Sliding tubes in a clothes rail must not come out of the tubes they run in. This small part, fixed to the sliding tube, ends the stroke. The same part serves in four places per rack, so 400,000 are needed a year.

- Sliding tube: 22 mm outside, 0.6 mm wall, with a 5 mm hole drilled straight across. The hole's axis is the datum.
- Surrounding tube: 23.8 mm bore. A weld bead up to 0.6 mm high may run along it, 90 degrees round from the hole.
- Stop: a flat plastic shoulder with a 22.3 mm opening, met squarely, 4.5 mm from the datum along the tube at full stroke.
- Load: 35 N along the tube, as when someone lifts the rack by its rail with the locks slack.
- It goes on from the side, by hand, at the factory, and must never scratch the bore.

There is only 0.9 mm between the tubes, so the stop has to be a thin clip rather than a collar with a screw. I mould it in PA6, which springs, slides well on metal and does not scratch it.

The ring is 0.7 mm thick and 23.4 mm across, leaving 0.2 mm a side in the bore. It wraps 250 degrees. The open 110 degrees lie over the weld bead, and make a mouth 18 mm wide that springs open over the tube.

Two opposite pips, 4.8 mm in diameter, drop into the cross hole and reach through the wall. They take the load: 35 N over two faces of 4.8 × 0.6 mm is about 6 MPa.

The ring is 9 mm high, centred on the pips, so it works either way up. Its edge overlaps the shoulder by 0.5 mm a side. The mould parts through the middle of the pips.

CAD program (OpenSCAD, mm):

```openscad
// Stop ring. A clip round the sliding tube, with a pip in each wall; its gap, toward -y, lies on the outer tube's weld seam.
// It ends the stroke while the tubes still overlap.

$fn = 96;

RUN = 0.2;
GUIDE_PLAY = 0.4;
CORE_DRAFT = 0.6;
OUTER_D = 25;
INNER_D = 22;
TUBE_WALL = 0.6;
RING_H = 9;
RING_WRAP = 250;
PIP_D = 5;
PIP_H = 1;
OUTER_BORE = OUTER_D - 2 * TUBE_WALL;
GUIDE_D = OUTER_BORE - GUIDE_PLAY;

function lean(length, angle) = length * tan(angle);

inner = INNER_D / 2;
outer = GUIDE_D / 2;
half = RING_H / 2;
thin = lean(RING_H / 2, CORE_DRAFT);

module ring() {
    rotate([0, 0, 90 - RING_WRAP / 2])
        rotate_extrude(angle = RING_WRAP)
            polygon([
                [inner, 0],
                [inner + thin, -half],
                [outer - thin, -half],
                [outer, 0],
                [outer - thin, half],
                [inner + thin, half],
            ]);
}

module pip() {
    translate([inner + thin - PIP_H, 0, 0])
        rotate([0, 90, 0])
            cylinder(h = PIP_H, d = PIP_D - RUN);
}

union() {
    ring();
    pip();
    mirror([1, 0, 0]) pip();
}
```
